For a sorting box used by one-year-olds we need 20,000 loose house-shaped blocks a year, each passing through its opening in a 12 mm board. From the middle of its foot the opening is 31 mm wide, rises 26 mm to the eaves and 42 mm to the ridge, and then has all five corners rounded to R3. Lying on its side the block must not slip through the same opening, nor may it go wholly into a small parts gauge with a 31.7 mm bore, and it has to endure mouths and hard floors.

The block follows the opening with 0.7 mm of play a side, which suits an outline without hollows: there is nothing to hook, and it may still enter about 6° askew. It is 29.6 mm wide and 39.3 mm high over the rounded ridge.

Because 29.6 mm is less than the gauge's bore, the length has to do the work. At 33 mm it is over both the 31.7 mm bore and the 31 mm width of the opening. Laid on its side with its length upright, the block meets the roof slopes instead, since the opening is only about 17 mm wide at that height.

Beech stands up to teeth and hard floors. The outline is routed straight through a thick board, many blocks at a time. The ridge and the other corners come out at R2.3, the ends are drum-sanded to R0.8, and the block is painted.

CAD program (CadQuery, mm):

```python
"""House block, lower end on Z = 0, ridge towards +Y. The origin is 21 mm above the middle of the opening's foot."""

import cadquery as cq

corner_r = 3                                # corners of the opening
house_w, house_eaves, house_h = 31, 26, 42
block_l = 33                                # too long to slip through an opening sideways
block_r = 0.8                               # the ends, as the sanding drum rounds them
close_play = 0.7                            # a side in its own opening; a smaller block would pass wrong openings of the box

x, y = house_w / 2, house_h / 2

result = (
    cq.Workplane("XY")
    .polyline([(-x, -y), (x, -y), (x, house_eaves - y), (0, y), (-x, house_eaves - y)])
    .close()
    .offset2D(-close_play)
    .extrude(block_l)
    .edges("|Z")
    .fillet(corner_r - close_play)
    .faces("<Z or >Z")
    .edges()
    .fillet(block_r)
)
```
